A tall drawer cabinet for dry rooms needs a rear closure that also keeps the case from racking when it is pushed about. Heights are from the floor, widths from the centreline. The panel lies against two rear posts, flat out to ±137.5 mm, and is screwed to them at ±130.9, heights 45, 360, 674, 878 and 1,062; to the cap at ±130.9, height 1,084; and to two shelves at ±112, heights 674 and 878. Two wall straps share the post line at height 1,040. All screws are ST3.5. The panel must stay between heights 32 and 1,095. Six drawers, between heights 52 and 664, stop 3.4 mm in front of it and can overrun by 3 mm. The yearly need is 20,000.

Racking loads a back in its own plane, where thin sheet is strong as long as its edges are held. Eighteen screw positions do that, so 0.4 mm DC01 is enough and the panel weighs about 0.9 kg.

It is 275 mm wide, ending where the posts' bends begin, and runs from height 34 to 1,093. The holes are 4.5 mm for 3.5 mm screws, which takes up scatter between posts, shelves and cap.

The large free field behind the drawers would drum, so three cross beads, 200 mm long and 12 mm wide, stiffen it at heights 200, 360 and 520. They rise 1.5 mm to the rear, because an overrunning drawer leaves only 0.4 mm in front. That depth stays below four sheet thicknesses, so one die can bead, pierce and blank the panel. A 3 mm hole near the top hangs it for powder coating.

The model, in OpenSCAD:

```openscad
// Back panel. Lies on its inner face, with its height along x.

$fn = 96;

WIDTH = 280;
HEIGHT = 1095;
FLOOR_GAP = 32;
BACK_T = 0.4;
PANEL_T = 0.6;
RAIL_T = 2;
BEND_R = 0.8;
FIT = 0.5;  // between two panels: room for the coat and the scatter of the bends
// stiffening beads
BEAD_W = 12;
BEAD_R = 3;
BEAD_H = 1.5;
SCREW_CLEAR = 4.5;
CAP_H = 22;
CASE_X = WIDTH / 2 - PANEL_T - FIT;
FLANGE_X = CASE_X - 8;  // screws and hooks on the sides' flanges and rear posts
EDGE_H = 20;  // front edge of shelves and base rail
SIDE_Z = FLOOR_GAP + RAIL_T;
SHELF_ZS = [684, 888];
SHELF_SCREW_X = 112;
SHELF_FIX_ZS = [for (z = SHELF_ZS) z - EDGE_H / 2];
BACK_X = CASE_X - PANEL_T - BEND_R;
BACK_TOP = HEIGHT - 2;
BACK_BEAD_L = 200;
BACK_BEAD_ZS = [200, 360, 520];  // behind the drawers
// back and cap hang by this hole when they are coated
HANG_D = 3;
HANG_Z = 1077;
CAP_SCREW_Z = HEIGHT - CAP_H / 2;
STRAP_Z = 1040;
POST_SCREW_ZS = concat([45, 360], SHELF_FIX_ZS, [1062]);
BACK_SCREWS = concat(
    [for (z = concat(POST_SCREW_ZS, [CAP_SCREW_Z]), s = [-1, 1]) [s * FLANGE_X, z]],
    [for (z = SHELF_FIX_ZS, s = [-1, 1]) [s * SHELF_SCREW_X, z]]
);
STRAP_SCREWS = [for (s = [-1, 1]) [s * FLANGE_X, STRAP_Z]];
EPS = 0.01;

// Length and width are those of its foot, r is that of its top.
module field(length, width, r, rise) {
    foot_r = r + rise;
    hull()
        for (sx = [-1, 1], sy = [-1, 1])
            translate([sx * (length / 2 - foot_r), sy * (width / 2 - foot_r), -EPS])
                cylinder(h = rise + EPS, r1 = foot_r + EPS, r2 = r);
}

// Raises a field at each of xs in the sheet, of thickness t, that it is given.
module emboss(xs, t, length, width, r, rise) {
    difference() {
        union() {
            children();
            for (x = xs)
                translate([x, 0, t])
                    field(length, width, r, rise);
        }
        for (x = xs)
            translate([x, 0, 0])
                field(length, width, r, rise);
    }
}

module hole(d) {
    translate([0, 0, -EPS])
        cylinder(h = BACK_T + 2 * EPS, d = d);
}

module back() {
    difference() {
        emboss(BACK_BEAD_ZS, BACK_T, BEAD_W, BACK_BEAD_L, BEAD_R, BEAD_H)
            translate([SIDE_Z, -BACK_X, 0])
                cube([BACK_TOP - SIDE_Z, 2 * BACK_X, BACK_T]);

        for (p = concat(BACK_SCREWS, STRAP_SCREWS))
            translate([p[1], p[0], 0])
                hole(SCREW_CLEAR);

        translate([HANG_Z, 0, 0])
            hole(HANG_D);
    }
}

back();
```
